The upper body of a small filming drone carries its video equipment. Origin at the centre of the plate's top, y backward, z up.
- Video board 30 x 30 x 1 mm, underside at z = 5.4, parts 2.8 mm above it, 4 W of heat. M1.6 screws come up through its 25.5 mm hole square to z = 10.3.
- A carrier below, its top at z = 3.2, is held by two 1.4 mm thread-forming screws at (±12.75, 19).
- Camera housing, 18.8 mm wide, pivots at y = -38.7, z = -0.7 on M2 screws. A second pair, 6.3 mm above when level, clamps it from 0 to 30 degrees up.
- On top, with open sky: a 13.5 mm square satellite receiver and a finder with an 18.7 x 10.3 mm cell, each under a 2.5 mm cable tie.
- Antenna at the tail in a 5 mm silicone tube, leaning back 12 degrees.
- A wall hit puts about 100 N on the camera. Dry use, 300 a year.

The camera must not wobble in flight and its mount must survive a wall hit, so the shell has to be stiff and tough: sintered PA12, which prints the hollow deck without supports.

Two cheeks 2 mm thick hold the camera. A curved slot for the upper screws gives the tilt. These can slip in a head-on hit, so the two pivot screws must take it alone. Under their sunk heads 1.6 mm remains, and 100 N bears at 100 / (2 x 2 x 1.6) = 16 MPa.

The inside is hollowed in steps. A 30.6 mm pocket locates the board, the shoulders above are 2.6 mm thick, and the deck thins to 1.2 mm only along its middle and at the tail. Threaded inserts stand 0.1 mm proud, so the screws clamp the board against metal and not nylon. Notches in the sides and vents in the deck let air past the board.

Two towers with ledges seat receiver and finder, with a 3 x 1.3 mm way for each tie. The antenna's socket stands on two ribs, with its lead between them.

The part in build123d (millimetres):

```python
"""Canopy. Here z = 0 lies 31 mm below the plate's top, so every z is 31 more than in the brief."""

from math import cos, radians, sin
from build123d import *

UP = (Align.CENTER, Align.CENTER, Align.MIN)
DOWN = (Align.CENTER, Align.CENTER, Align.MAX)
CUT = Mode.SUBTRACT
PLATE_TOP = 31
STACK = 25.5  # standard 25.5 mm board pattern
WALL, DECK, SKIRT, EDGE_R = 1.2, 43, 33.4, 0.5
HALF_W, NOSE_Y, TAIL_Y = 17, -21.5, 25
CHEEK_IN, CHEEK_OUT, CHEEK_ROOT, HEAD_SEAT, HEAD_SUNK = 9.4, 11.4, -31, 3.9, 0.4
CHEEK = [(CHEEK_ROOT, 27.6), (-37.2, 24.4), (-45, 31.4), (-40.4, DECK)]  # side outline (y, z)
SIDE_NOTCH = [(-12.4, SKIRT, 0), (-12.4, 38.3, 1.2), (8, 38.3, 1.2), (8.8, 34.6, 1), (11, SKIRT, 0)]  # (y, z, radius)
NAVE, SHOULDER_T = 10.3, 2.6  # only the deck's middle and tail are as thin as WALL; the vents go through its thick shoulders
DECK_VENTS = [[(9.4, -11.6), (15.3, -9.2), (15.3, -2.6), (9.4, -9.6)], [(15.3, 3.8), (15.3, 9.2), (11.5, 9.2), (11.5, 6.4)]]
LEAD_WINDOW_W, LEAD_WINDOW_TOP = 7, 41.2
GPS_TOWER, GPS_Y, GPS_TOP, TOWER_WALL, LEDGE, TOWER_BLEND = 16.2, -12.5, 49, 1.1, 0.8, 0.7
FINDER_TOWER, FINDER_Y, FINDER_TOP, FINDER_SEAT = (21.4, 13), 15.1, 50, 45.2
TIE_SLOT_W = 3
TIE_SLOT_H = 1.3
INSERT_D, INSERT_L, INSERT_PROUD, TIP_ROOM = 2.6, 3, 0.1, (1.9, 4.5)  # M1.6 heat-set insert
MAST_AT = (0, 32.4, 42.4)
MAST_LEAN = 12
MAST_SOCKET_D, MAST_SOCKET_BORE, MAST_SOCKET_L, MAST_RIBS = 7.2, 4.8, 6, 4.2
VIDEO = 30
VIDEO_T = 1
VIDEO_Z = 36.4
VIDEO_TOP, VIDEO_POCKET = VIDEO_Z + VIDEO_T, VIDEO + 0.6
DAMPER_T = 1.6
CARRIER_Z = PLATE_TOP + DAMPER_T
CARRIER_T = 1.6
CARRIER_BAR = 4.5
CARRIER_SCREW_Y = 19
PIVOT, TILT, TILT_SWING, CLAMP_R, CHEEK_HOLE = (0, -38.7, 30.3), 15, 15, 6.3, 2.3
SMALL_PILOT = 1.1
SMALL_DEPTH = 4.5


def both_sides(half):
    return half + [(-x, *rest) for x, *rest in reversed(half)]


def rounded(corners):
    """A face from (x, y, radius) corners."""
    with BuildSketch() as shape:
        Polygon(*[corner[:2] for corner in corners], align=None)
        for radius in {r for _, _, r in corners if r}:
            fillet([shape.vertices().sort_by_distance((x, y, 0))[0] for x, y, r in corners if r == radius], radius)
    return shape.sketch


def mast_plane():
    return Plane(MAST_AT, x_dir=(1, 0, 0), z_dir=(0, sin(radians(MAST_LEAN)), cos(radians(MAST_LEAN))))


front, low = CHEEK[2][0], CHEEK[1][1]
with BuildPart() as canopy:
    with BuildSketch(Plane.XY.offset(DECK)):
        Polygon(*both_sides([(CHEEK_IN, NOSE_Y), (CHEEK_IN, front), (CHEEK_OUT, front), (CHEEK_OUT, CHEEK_ROOT), (HALF_W, NOSE_Y), (HALF_W, TAIL_Y)]), align=None)
        fillet(vertices().filter_by(lambda v: abs(v.X) > CHEEK_IN + 1 and v.Y > front + 1), 2)
        fillet(vertices().filter_by(lambda v: abs(v.X) < CHEEK_IN + 0.1 and v.Y > front + 1), 2.5)
    extrude(amount=low - DECK)
    with BuildSketch(Plane.YZ):
        Polygon((TAIL_Y + 1, DECK), *reversed(CHEEK), (NOSE_Y, SKIRT), (TAIL_Y + 1, SKIRT), align=None)
        fillet(vertices().filter_by(lambda v: v.X < 0 and v.Y < DECK - 1), 2.5)
        fillet(vertices().filter_by(lambda v: v.X < CHEEK_ROOT and v.Y > DECK - 1), 0.8)
    extrude(amount=HALF_W, both=True, mode=Mode.INTERSECT)
    fillet(canopy.edges().group_by(Axis.Z)[-1].filter_by(lambda e: abs(e.center().X) > CHEEK_OUT - 0.1), EDGE_R)  # it runs on round the whole outline
    # Towers, blended into the deck: a pocket with a ledge in each, and a way for its tie
    for (width, length), y, top, seat in (((GPS_TOWER, GPS_TOWER), GPS_Y, GPS_TOP, GPS_TOP - 1), (FINDER_TOWER, FINDER_Y, FINDER_TOP, FINDER_SEAT)):
        with BuildSketch(Plane((0, y, DECK))):
            RectangleRounded(width, length, 0.6)
        extrude(amount=top - DECK)
        fillet(canopy.edges(Select.LAST).group_by(Axis.Z)[0], TOWER_BLEND)
        with Locations((0, y, seat)):
            Box(width - 2 * TOWER_WALL, length - 2 * TOWER_WALL, top - seat, align=UP, mode=CUT)
        with Locations((0, y, DECK)):
            Box(width - 2 * (TOWER_WALL + LEDGE), length - 2 * (TOWER_WALL + LEDGE), top - DECK, align=UP, mode=CUT)
            Box(TIE_SLOT_W, length + 2 * TOWER_BLEND, TIE_SLOT_H, align=UP, mode=CUT)
    # Hollowed from below in steps: the nave for the leads, the shoulders, the pocket that pilots the video board, and room for the carrier's tail
    with Locations((0, (NOSE_Y + TAIL_Y) / 2, DECK - WALL)):
        Box(2 * NAVE, TAIL_Y - NOSE_Y - 2 * WALL, DECK - low, align=DOWN, mode=CUT)
    with Locations((0, 0, DECK - SHOULDER_T)):
        Box(VIDEO_POCKET, 2 * NAVE, DECK - low, align=DOWN, mode=CUT)
    with Locations((0, 0, VIDEO_TOP + INSERT_PROUD)):
        Box(VIDEO_POCKET, VIDEO_POCKET, DECK - low, align=DOWN, mode=CUT)
    with Locations((0, TAIL_Y - WALL, CARRIER_Z + CARRIER_T)):
        Box(VIDEO_POCKET, TAIL_Y, DECK - low, align=(Align.CENTER, Align.MAX, Align.MAX), mode=CUT)
    with Locations((0, TAIL_Y - WALL, DECK - WALL)):
        Box(VIDEO_POCKET, TAIL_Y - WALL - CARRIER_SCREW_Y - CARRIER_BAR / 2, DECK - low, align=(Align.CENTER, Align.MAX, Align.MAX), mode=CUT)
    mouth = canopy.edges().filter_by(Axis.X).filter_by(lambda e: abs(abs(e.center().Y) - VIDEO_POCKET / 2) < 0.01 and e.center().Z < VIDEO_Z)
    chamfer(mouth, 0.5)
    # Cooling notches, deck vents and the camera lead's window, which is open downward
    notch = rounded(SIDE_NOTCH[::-1])
    with BuildSketch(*(Plane.YZ.offset(side * HALF_W) for side in (1, -1))):
        add(notch)
    extrude(amount=HALF_W - VIDEO_POCKET / 2, both=True, mode=CUT)
    with BuildSketch(Plane.XY.offset(DECK)):
        for vent in DECK_VENTS:
            Polygon(*vent, align=None)
        mirror(about=Plane.YZ)
    extrude(amount=-SHOULDER_T, mode=CUT)
    with Locations((0, NOSE_Y, LEAD_WINDOW_TOP)):
        Box(LEAD_WINDOW_W, 4 * WALL, DECK - SKIRT, align=DOWN, mode=CUT)
    # Seats for the embedded nuts, which stand proud and take the screws' load, and pilot holes for the carrier's screws
    with Locations((0, 0, VIDEO_TOP + INSERT_PROUD)), GridLocations(STACK, STACK, 2, 2):
        Cylinder(INSERT_D / 2, INSERT_L + 0.3, align=UP, mode=CUT)
        Cylinder(TIP_ROOM[0] / 2, TIP_ROOM[1], align=UP, mode=CUT)
    with Locations((0, CARRIER_SCREW_Y, CARRIER_Z + CARRIER_T)), GridLocations(STACK, 1, 2, 1):
        Cylinder(SMALL_PILOT / 2, SMALL_DEPTH, align=UP, mode=CUT)
    # The antenna's socket stands on two ribs, with the coaxial lead between them; they run on under the deck to take a knock
    top, foot, end = DECK - WALL, DECK - MAST_SOCKET_L, MAST_AT[1] - 0.6
    with BuildSketch(Plane.YZ.offset(MAST_RIBS / 2), Plane.YZ.offset(-MAST_RIBS / 2)):
        Polygon((TAIL_Y - MAST_SOCKET_L, top), (TAIL_Y - WALL, foot), (end, foot), (end, top), align=None)
    extrude(amount=WALL / 2, both=True)
    with Locations(mast_plane()):
        Cylinder(MAST_SOCKET_D / 2, MAST_SOCKET_L, align=DOWN)
        Hole(MAST_SOCKET_BORE / 2, MAST_SOCKET_L + 1)
    with Locations((0, TAIL_Y, DECK - 2 * WALL)):
        Box(MAST_RIBS - WALL, 2 * WALL + 0.2, DECK - SKIRT, align=DOWN, mode=CUT)
    # Pivot hole and clamp slot: the camera looks up by 0 to 30 degrees
    with BuildSketch(Plane.YZ):
        with Locations(PIVOT[1:]):
            Circle(CHEEK_HOLE / 2)
        with BuildLine(mode=Mode.PRIVATE):
            path = CenterArc(PIVOT[1:], CLAMP_R, 90 - TILT - TILT_SWING + 1, 2 * TILT_SWING - 2)
        SlotArc(path, CHEEK_HOLE)
    extrude(amount=HALF_W, both=True, mode=CUT)
    # The screws' heads lie in shallow seats
    with BuildSketch(*(Plane.YZ.offset(side * CHEEK_OUT) for side in (1, -1))):
        with Locations(PIVOT[1:]):
            Circle(HEAD_SEAT / 2)
        SlotArc(path, HEAD_SEAT)
    extrude(amount=HEAD_SUNK, both=True, mode=CUT)

result = canopy.part
```
